A service hatch for the top of a mobile robot: technicians take it off to reach the batteries, often with the machine dead and its lifting frame parked 8 mm above the hatch. It then has to lift slightly and slide out sideways, along y.

Datum is the opening's centre. Fixed lids begin at x = ±146. Side walls stand at y = ±135, their top edges flush with the hatch's top. Rails to rest on lie 2 mm lower, at y = ±115 to ±135, with M5 nuts at (±110, ±125). A separate grip, its body 32 x 42 mm with 3 mm corners, is bonded in at (121, 66), the long side along y. It reaches 5.5 mm below the hatch's top, and its rim stands 1.2 mm above.

It bears no load but handling. The hall is dusty. 50 a year.

Everything here argues for a plain flat sheet. A folded edge would hang below the hatch and use up the 8 mm it has for lifting over the side wall. Rails lie 2 mm below the walls' tops, so 2 mm sheet finishes flush.

I make it 288 x 269.4 mm. That leaves 0.3 mm to each side wall and 2 mm to each lid, enough to lift it without jamming, though some dust will get through. Four 5.5 mm holes take the M5 screws, which come out before the hatch moves.

Two windows of 32.4 x 42.4 mm with 3 mm corners, at (121, 66) and (-121, -66), take a grip each, with 0.2 mm of room all round for the bond. The hatch is laser-cut from 5052-H32, deburred and powder coated black. It weighs about 0.4 kg, but one hand can't take it out: a grip sits 138 mm from the middle, so the far end stays down behind the side wall's top 2 mm. With the second grip opposite the first, two hands lift it level. I ask the grip's designer for two of the same grip per hatch, 100 a year.

CAD program (OpenSCAD, mm):

```openscad
// Hatch.

$fn = 96;

CORNERS = [[1, 1], [-1, 1], [-1, -1], [1, -1]];  // front left, rear left, rear right, front right
CLEAR_M5 = 5.5;  // clearance hole
SHEET = 2;
HALF_W = 137;
RAIL = 20;
SEAM = 0.3;
SILL_Y = HALF_W - SHEET - RAIL / 2;
HATCH_X = 144;
HATCH_SCREW_X = 110;
GRIP_AT = [121, 66];
GRIP_SIZE = [32, 42];

LID_W = 2 * (HALF_W - SHEET - SEAM);
width = 2 * HATCH_X;
height = LID_W;
thickness = SHEET;
radius = 1;
window_radius = 3;

module rounded_rectangle(w, h, r) {
    offset(r) square([w - 2 * r, h - 2 * r], center = true);
}

linear_extrude(thickness)
difference() {
    rounded_rectangle(width, height, radius);
    for (c = CORNERS)
        translate([c[0] * HATCH_SCREW_X, c[1] * SILL_Y]) circle(d = CLEAR_M5);
    // a grip for each hand, so that the hatch lifts level
    for (s = [1, -1])
        translate(s * GRIP_AT) rounded_rectangle(GRIP_SIZE[0] + 0.4, GRIP_SIZE[1] + 0.4, window_radius);
}
```
